A battery pack of 184 g lies in a bay under a robot vacuum cleaner and must not rattle. This part fills the space between the pack and the hatch that closes the bay from below.

- The pack's underside is 38 × 75 mm. Its long edges are rounded with radius 9, so only the middle 20 mm of its width is flat.
- The hatch's flat inner floor is 2 mm below the pack when the pack touches the bay's roof.
- It must push the pack up against that roof and make up for tolerances.
- It stays on the hatch when the hatch is taken off.
- 200,000 a year.

A soft spring over a wide face is enough here, so I use a piece of foam, die cut from sheet and bonded to the hatch.

It is 3 mm thick in a 2 mm gap, which squeezes it by a third and leaves travel both ways for tolerances. The width of 20 mm matches the flat strip of the pack; anything wider would lie under the rounded edges and press little. The length is 60 mm.

The pack weighs 0.184 × 9.81 = 1.8 N. Over 20 × 60 mm that is 1.5 kPa, so the foam must give more than this at one-third squeeze to hold the pack up. The corners have a 3 mm radius.

CAD program (CadQuery, mm):

```python
"""Battery pad."""

import cadquery as cq

BATTERY_PAD_T = 3

thickness = BATTERY_PAD_T

result = cq.Workplane("XY").rect(20, 60).extrude(thickness).edges("|Z").fillet(3)
```
